This wheel drives a 50 mm wide AT10 belt that moves a carriage; a second one turns idle at the far end. One turn must move the belt 270 mm. The belt needs about 2 mm of side play each way.

It sits on a steel hub whose seat is ground to 45.09 mm. The drive end's hub is keyed to the gearbox. Peak belt force is 1,270 N, in both directions, many times an hour.

On each end face a flat guide ring is held by three M3 screws on a 66 mm circle, which reach 6.5 mm into the wheel. Everything that turns must pass an 88 mm bore at assembly. Yearly need: 600.

270 mm a turn at 10 mm pitch means 27 teeth, 84.1 mm over the tips, which passes the 88 mm bore. Toothed AT10 bar in aluminium is sold as stock. I saw it, face it to 54 mm for the belt's play, and bore it, so no teeth are cut.

The torque is 1,270 × 0.043 = 55 Nm. The bore is 45.00 mm, which leaves 0.09 mm of grip on the hub. That gives about 50 MPa at the joint and, at a friction of 0.12, some 1,000 Nm before it slips. The hoop stress in the aluminium is about 100 MPa, well below yield. Heating the wheel by 150 K opens the bore by 0.16 mm, so it drops on without a press. Bore edges have 0.8 mm chamfers.

Each face has three M3 threads, 8 mm deep, tapped in a jig.

The part in FreeCAD (millimetres):

```python
"""Pulley."""

import math
import FreeCAD as App
import Part
from FreeCAD import Vector

PULLEY_TEETH = 27
BELT_PITCH = 10
BELT_TOOTH = 2.5
PULLEY_WIDTH = 54
PITCH_R = PULLEY_TEETH * BELT_PITCH / math.tau
PULLEY_R = PITCH_R - 0.91
HUB_SEAT = 45
PULLEY_FLANGE_CIRCLE = 66
PITCH = {2.5: 0.45, 3: 0.5, 4: 0.7, 5: 0.8, 6: 1, 8: 1.25, 10: 1.5, 12: 1.75}


def polar(r, angle, z=0):
    return Vector(r * math.cos(math.radians(angle)), r * math.sin(math.radians(angle)), z)


def tapped_hole(d, depth):
    """The cutter for a tapped hole, going down from the origin."""
    core = d - PITCH[d]
    end = depth + 2 * PITCH[d]
    tip = 0.3 * core
    thread = Part.makeCylinder(d / 2, depth, Vector(0, 0, -depth))
    pilot = Part.makeCylinder(core / 2, end - depth, Vector(0, 0, -end))
    point = Part.makeCone(0, core / 2, tip, Vector(0, 0, -end - tip))
    return thread.multiFuse([pilot, point]).removeSplitter()


def pulley_outline():
    points = []
    for k in range(PULLEY_TEETH):
        at = k * 360 / PULLEY_TEETH
        for across, r in ((-3.9, PULLEY_R), (-2.7, PULLEY_R - BELT_TOOTH - 0.1), (2.7, PULLEY_R - BELT_TOOTH - 0.1), (3.9, PULLEY_R)):
            points.append(polar(r, at + math.degrees(across / PULLEY_R), -PULLEY_WIDTH / 2))
    return points


def make_pulley():
    w = PULLEY_WIDTH / 2
    points = pulley_outline()
    pulley = Part.Face(Part.makePolygon(points + points[:1])).extrude(Vector(0, 0, PULLEY_WIDTH))

    # hub seat, chamfered at both ends
    pulley = pulley.cut(Part.makeCylinder(HUB_SEAT / 2, PULLEY_WIDTH + 2, Vector(0, 0, -w - 1)))
    rims = [e for e in pulley.Edges if isinstance(e.Curve, Part.Circle)]
    pulley = pulley.makeChamfer(0.8, rims)

    # flange threads in both faces
    hole = tapped_hole(3, 8)
    threads = []
    for k in range(3):
        top = hole.translated(polar(PULLEY_FLANGE_CIRCLE / 2, k * 120, w))
        threads += [top, top.rotated(Vector(0, 0, 0), Vector(1, 0, 0), 180)]
    return pulley.cut(threads)


result = make_pulley()
Part.show(result)
```
